- Job: hold the outer ring of a motor's front bearing in its flange, and close the front round the shaft.
- Datum: the bearing's front face, on the shaft's axis.
- Bearing: 40 × 90 × 23. Only its outer ring, beyond 80 mm diameter, may be touched.
- Flange recess: 109.5 mm across, its floor 0.25 mm behind the datum. Four blind M5 threads, 11 deep, lie on a 98 mm circle at 45°.
- In front of the inner ring sits a circlip, 49.5 mm across and 1.75 thick, turning with the 40 mm shaft.
- Room: nothing may stand more than 12 mm before the datum, screw heads included.
- Load: 980 N outward from the shaft, plus 200 N of spring preload.
- Up to about 100 °C; splashed with coolant.
- 10,000 a year.

The cover must press on the outer ring and nothing else. Its back is flat outside 80 mm, steps back 1 mm inside that to clear the inner ring, and 4.5 mm inside 53 mm to clear the circlip. The 41 mm bore leaves 0.5 mm round the shaft.

It bridges the 0.25 mm gap to the recess floor, so the screws bend it. I make it 11.7 mm thick, with 6.2 mm left under the M5 heads, which then sit below the front face. At 3.5 N m a screw pulls about 3.5 kN, 4 mm outside the bearing's edge. Over the 19 mm width of a boss that is at most 115 MPa, below A380's yield of about 160. The four screws give 14 kN against a load of 1.2 kN.

At this volume I die-cast it. Eight pockets, 5.5 mm deep, even out the walls; webs on the diagonals run to the screw bosses. Rim, bore and back are turned.

The model, in CadQuery:

```python
"""Bearing cover."""

import math
import cadquery as cq

STOCK = 0.5
DRAFT_IN = 2
CAST_R = 1.5
LEAD_IN = 0.5
CLEAR = {3: 3.4, 4: 4.5, 5: 5.5, 8: 9}
COVER_D, COVER_FACE_X, COVER_SEAT_X, COVER_BORE = 109.5, -2.7, 9, 41
COVER_PCD, COVER_NOTCH, COVER_NOTCH_DEEP, COVER_BOSS_R = 98, 12.6, 5.5, 10.5
POCKET_IN, POCKET_OUT, POCKET_DEEP, POCKET_DRAFT, WEB, DIAGONAL_WEB = 30, 50, 5.5, 6, 4, 8
COVER_RELIEF_D = 53
COVER_RELIEF_DEEP = 4.5
COVER_STEP = 1
LIP_D = 80


def polar(radius, angle):
    return radius * math.cos(math.radians(angle)), radius * math.sin(math.radians(angle))


COVER_SCREWS = [polar(COVER_PCD / 2, 45 + 90 * k) for k in range(4)]


def notch(width, top, floor):
    """The drafted notch for a screw's head, open toward +x."""
    return (
        cq.Workplane("XY", origin=(0, 0, top))
        .center(width / 2, 0)
        .slot2D(2 * width, width)
        .extrude(floor - top, taper=DRAFT_IN + 1)
        .faces(">Z")
        .edges()
        .fillet(width / 8)
    )


rim, face = (COVER_D - 0.1) / 2, COVER_FACE_X - COVER_SEAT_X
bore, relief = COVER_BORE / 2, COVER_RELIEF_D / 2
lip = LIP_D / 2 - 0.2 * STOCK / (STOCK + COVER_STEP)

eight = cq.Sketch().circle(POCKET_OUT).circle(POCKET_IN, mode="s")
for angle, width in ((0, WEB), (90, WEB), (45, DIAGONAL_WEB), (135, DIAGONAL_WEB)):
    eight = eight.rect(COVER_D, width, angle=angle, mode="s")
eight = (
    eight.parray(COVER_PCD / 2, 45, 360, 4)
    .circle(COVER_BOSS_R, mode="s")
    .reset()
    .vertices()
    .fillet(1.8)
    .reset()
)
pockets = (
    cq.Workplane("XY", origin=(0, 0, face))
    .placeSketch(eight)
    .extrude(POCKET_DEEP, taper=POCKET_DRAFT)
    .faces(">Z")
    .edges()
    .fillet(1)
)

# the step bears on the outer ring alone, and the relief clears the circlip
cover = (
    cq.Workplane("XZ")
    .polyline([
        (bore, face), (rim, face), (rim, -LEAD_IN), (rim - LEAD_IN, 0),
        (lip, 0), (LIP_D / 2 - 0.2, -COVER_STEP), (relief, -COVER_STEP),
        (relief - 0.4, -COVER_RELIEF_DEEP), (bore, -COVER_RELIEF_DEEP),
    ])
    .close()
    .revolve(360, (0, 0, 0), (0, 1, 0))
    .edges()
    .filter(lambda e: e.geomType() == "CIRCLE" and abs(e.radius() - relief + 0.4) < 0.01)
    .fillet(CAST_R)
    .cut(pockets)
)

cutter = notch(COVER_NOTCH, face, face + COVER_NOTCH_DEEP).translate((COVER_PCD / 2, 0, 0))
for k in range(4):
    cover = cover.cut(cutter.rotate((0, 0, 0), (0, 0, 1), 45 + 90 * k))

holes = (
    cq.Workplane("XY", origin=(0, 0, face - 1))
    .pushPoints(COVER_SCREWS)
    .circle(CLEAR[5] / 2)
    .extrude(2 - face)
)

result = cover.cut(holes)
```
